- The operator's panel at a robot's rear: sockets, lamps, switches and a small display. 100 a year.
- Datum: the middle of the open console frame behind it, 496 x 80 mm with 5 mm corners; x across, z up.
- The frame has M4 threads at x = ±48, ±145 and ±242, z = ±34. Between its upper and lower rims the panel is unsupported over 60 mm.
- Fittings with M22 threads at z = -5: x = -210, -164, -118, -72, 100 (emergency stop), 143, 178 and 213.
- A push button with an M16 thread at x = 62, z = -5.
- Display behind the panel at (16, 1): visible part 36 x 14 mm, with M3 threads 24 mm to each side.
- The stop button may be struck with 300 N.
- Gloved and bare hands, rain, sand, -32 to 60 °C.

Striking the stop button is the only real load. On 2 mm aluminium over a 60 mm span, 300 N bends the panel by about 0.4 mm, so thicker sheet isn't needed. Thin sheet also leaves the fittings plenty of thread for their nuts.

I cut it by laser from 5052-H32, to the frame's own 496 x 80 mm. Every opening comes from the same cut: eight 22.3 mm holes to the usual 22 mm panel standard, one of 16.3 mm, and a 37 x 15 mm window that shows the whole display with 0.5 mm to spare on each side.

Twelve M4 screws follow the frame about 97 mm apart and press the sealant evenly. Two M3 holes hold the display from the front. The outer edge and the display window are broken by 0.3 mm, because hands pass over them all the time.

CAD program (CadQuery, mm):

```python
"""Control panel. x across, y forward, z up; the middle of the console frame lies at x = 0, z = 73, and the panel's back face at y = -297."""

import cadquery as cq

CONSOLE, CONSOLE_Y, PANEL_Z = (-248, 248, 33, 113), -297, 68
PANEL_SCREWS = [(s * x, z) for x in (48, 145, 242) for s in (-1, 1) for z in (39, 107)]
LEFT_SOCKETS, RIGHT_FITTINGS, DISPLAY_AT, POWER_BUTTON_X, STOP_BUTTON_X = (-210, -164, -118, -72), (143, 178, 213), (16, 74), 62, 100
CLEARANCE = {3: 3.4, 4: 4.5}
EDGE_BREAK = 0.3  # on cut edges that a hand meets
THICKNESS = 2

DISPLAY_SCREWS = [(DISPLAY_AT[0] + x, DISPLAY_AT[1]) for x in (-24, 24)]

x0, x1, z0, z1 = CONSOLE
front = cq.Workplane("XZ", origin=(0, CONSOLE_Y - THICKNESS, 0))

window = (
    front.moveTo(*DISPLAY_AT)
    .rect(37, 15)
    .extrude(-THICKNESS)
    .edges("|Y")
    .fillet(1)
)

result = (
    front.moveTo((x0 + x1) / 2, (z0 + z1) / 2)
    .rect(x1 - x0, z1 - z0)
    .extrude(-THICKNESS)
    .edges("|Y")
    .fillet(5)
    .cut(window)
    .faces("|Y")
    .edges()
    .chamfer(EDGE_BREAK)
    .pushPoints([(x, PANEL_Z) for x in (*LEFT_SOCKETS, STOP_BUTTON_X, *RIGHT_FITTINGS)])
    .hole(22.3)  # IEC 60947 22 mm panel holes
    .pushPoints([(POWER_BUTTON_X, PANEL_Z)])
    .hole(16.3)
    .pushPoints(PANEL_SCREWS)
    .hole(CLEARANCE[4])
    .pushPoints(DISPLAY_SCREWS)
    .hole(CLEARANCE[3])
)
```
